The left arm of a toy robot swings on two parallel links. This front one also carries the opening spring. Datum: the shoulder pin's axis and the slot's floor; x outward, y aft.

- The slot is 4.9 high. Steel pins of 2 stand at (0, 0) and at 28.2 distance, 10 degrees aft of straight out when open. Over the outer pin the roof drops to 3.9.
- The rear link turns about (-3.2, 6.4) and has a round eye of 4.2. The open arm must stop against that eye.
- The spring lies round the shoulder pin: 3.4 outside, 2.5 high, 0.4 wire. Its 3 mm lower leg pushes on the link; its 9 mm upper leg runs inward to a fixed wall. Torque is 2.3 to 7.5 N mm.
- It swings 58 degrees aft.
- The stop takes 41 N, the link 74 N lengthwise. A 10 N press acts on the wing, 51 beyond the outer pin.
- 200,000 a year.

The link needs low friction on steel and some toughness at the stop, so it is moulded in acetal. It is 4.6 high, with 0.15 above and below in the slot, and 3.6 at the outer eye under the low roof.

The spring lies in a pocket sunk to a floor of 1.9. The lower leg bears on a wall 1.7 from the pin's axis. The pocket runs on along the arm as coring and leaves side walls of about 1.1. Its cost is a shoulder bearing only 1.6 long inside its lead-in; the outer one has 3.3. A forward press on the wing loads the shoulder with the link's 74 N and the stop's 41 N at once, 34 degrees apart; with the 10 N itself they add up to about 115 N, which on 1.6 × 2 mm is 36 MPa. Both bores are 2.1.

A tail beyond the shoulder meets the rear link's eye 6.8 from the pivot. It is 3.6 high, so the spring's upper leg passes over it. At its root, 41 N × 2.9 mm on a section 1.9 thick gives about 53 MPa. Acetal yields near 65, so the stop needs testing.

The model, in build123d:

```python
"""Front link left. z = 0 is the link's underside, 0.15 above the slot's floor."""

import math
from build123d import *

RIB_DRAFT = 0.6
LEAD = 0.3
PIN_CLOSE_D = 2.1
FRONT_SHOULDER, REAR_SHOULDER = (11.5, -21.1), (8.3, -14.7)
LINK_L = 28.2
LINK_ANGLE = 10
LINK_END = (LINK_L * math.cos(math.radians(LINK_ANGLE)), LINK_L * math.sin(math.radians(LINK_ANGLE)))
SLOT_FLOOR, SLOT_TOP, LINK_PLAY = 78.4, 83.3, 0.15
LINK_H = SLOT_TOP - SLOT_FLOOR - 2 * LINK_PLAY
PLAN, SIDE, FRONT = "z", "x", "y"  # sketch planes by their normal: outlines are (x, y), (y, z) and (x, z)
CUT = Mode.SUBTRACT
APART = Mode.PRIVATE


def spot(view, point, level):
    """The point of a sketch, in space."""
    u, v = point[:2]
    return Vector({PLAN: (u, v, level), SIDE: (level, u, v), FRONT: (u, level, v)}[view])


def box(u0, u1, v0, v1):
    return [(u0, v0), (u1, v0), (u1, v1), (u0, v1)]


def shrunk(outline, by):
    """An outline with each side moved inward."""
    turn = math.copysign(1, sum(a[0] * b[1] - b[0] * a[1] for a, b in zip(outline, outline[1:] + outline[:1])))
    out = []
    for a, p, b in zip(outline[-1:] + outline[:-1], outline, outline[1:] + outline[:1]):
        m, n = (Vector(s[1] - t[1], t[0] - s[0]).normalized() * turn for s, t in ((a, p), (p, b)))
        step = (m + n) * (by / (1 + m.dot(n)))
        out.append((p[0] + step.X, p[1] + step.Y, *(r - by for r in p[2:])))
    return out


def sketch(view, outline, level):
    """A face from its corners; a corner's third figure is its radius."""
    face = Face(Wire.make_polygon([spot(view, p, level) for p in outline]))
    for p in outline:
        if len(p) > 2:
            face = face.fillet_2d(p[2], [face.vertices().sort_by_distance(spot(view, p, level))[0]])
    return face


def feature(solid, mode=Mode.ADD, both=False):
    """Adds a solid to the piece or cuts it away; both: on the right side too."""
    solids = [*solid.solids(), *(solid.mirror(Plane.YZ).solids() if both else [])]
    if mode != APART:
        add(solids, mode=mode)
    return solid


def pad(view, outline, start, end, draft=0, mode=Mode.ADD, both=False):
    """Extrudes an outline from start to end, narrowing by the draft."""
    base = sketch(view, outline, start)
    if not draft:
        return feature(Solid.extrude(base, spot(view, (0, 0), end - start)), mode, both)
    tip = sketch(view, shrunk(outline, abs(end - start) * math.tan(math.radians(draft))), end)
    return feature(Solid.make_loft([base.outer_wire(), tip.outer_wire()], ruled=True), mode, both)


def boss(view, centre, d, start, end, draft=0, mode=Mode.ADD, both=False):
    """A round boss or hole from start to end, narrowing by the draft."""
    high, across = abs(end - start), Vector(0, 1, 0) if view == SIDE else Vector(1, 0, 0)
    base = Plane(spot(view, centre, start), across, spot(view, (0, 0), end - start))
    narrow = d / 2 - high * math.tan(math.radians(draft))
    return feature(Solid.make_cone(d / 2, narrow, high, base) if draft else Solid.make_cylinder(d / 2, high, base), mode, both)


def turned(view, centre, profile, mode=Mode.ADD, both=False):
    """Revolves a profile of (radius, level) about the axis through centre."""
    across = Vector(0, 1, 0) if view == SIDE else Vector(1, 0, 0)
    corners = [spot(view, centre, p[1]) + across * p[0] for p in profile]
    face = Face(Wire.make_polygon(corners))
    for p, corner in zip(profile, corners):
        if len(p) > 2:
            face = face.fillet_2d(p[2], [face.vertices().sort_by_distance(corner)[0]])
    return feature(Solid.revolve(face, 360, Axis(spot(view, centre, 0), spot(view, (0, 0), 1))), mode, both)


def bore(view, centre, d, mouth, end, both=False):
    """A hole for a pin or peg, with a lead-in at its mouth."""
    inward = math.copysign(LEAD, end - mouth)
    turned(view, centre, [(0, mouth), (d / 2 + LEAD, mouth), (d / 2, mouth + inward), (d / 2, end), (0, end)], CUT, both)


SHOULDER_COIL_R = 1.5
SHOULDER_WIRE = 0.4
SHOULDER_SEAT = SHOULDER_COIL_R + SHOULDER_WIRE / 2  # from the pin to the faces on which the spring's legs bear
EYE_D, LINK_WEB, LINK_LOW = 4.2, 1.9, 3.6
REAR_EYE = Vector(REAR_SHOULDER) - Vector(FRONT_SHOULDER)
STOP_WAY = REAR_EYE.normalized().rotate(Axis.Z, math.degrees(math.asin(EYE_D / 2 / REAR_EYE.length)))
LINK_TAIL = [(STOP_WAY.X * along - STOP_WAY.Y * aside, STOP_WAY.Y * along + STOP_WAY.X * aside) for along, aside in ((3.9, 0), (7.6, 0), (7.6, 1.5), (0.8, 2.3))]
FRONT_LINK = [(-1.1, -2), (0, -2.8), (3, -2.8), (11, -1.4), (19.8, 3.2), (27.9, 4), (27.4, 6.8), (19, 6.4), (11, 4.8), (0, 2.9), *LINK_TAIL]
SPRING_POCKET = [(-3.6, -3), (-0.2, -3), (-0.2, -SHOULDER_SEAT), (3.2, -SHOULDER_SEAT), (10.7, -0.3), (18.4, 3.7), (18.2, 5.1), (11, 3.7), (0, 1.85), (-1, 1.85), (-3.6, -0.5)]

with BuildPart() as link:
    pad(PLAN, FRONT_LINK, 0, LINK_H, RIB_DRAFT)
    boss(PLAN, LINK_END, EYE_D, 0, LINK_H, RIB_DRAFT)
    # Pocket of the spring; the tail is lower for its fixed leg, and the elbow for the arm's roof
    pad(PLAN, SPRING_POCKET, LINK_H, LINK_WEB, mode=CUT)
    pad(PLAN, box(-9, -2, -3, 9), LINK_H, LINK_LOW, mode=CUT)
    boss(PLAN, LINK_END, 7, LINK_H, LINK_LOW, mode=CUT)
    bore(PLAN, (0, 0), PIN_CLOSE_D, 0, LINK_WEB)
    bore(PLAN, LINK_END, PIN_CLOSE_D, 0, LINK_LOW)

result = link.part
```
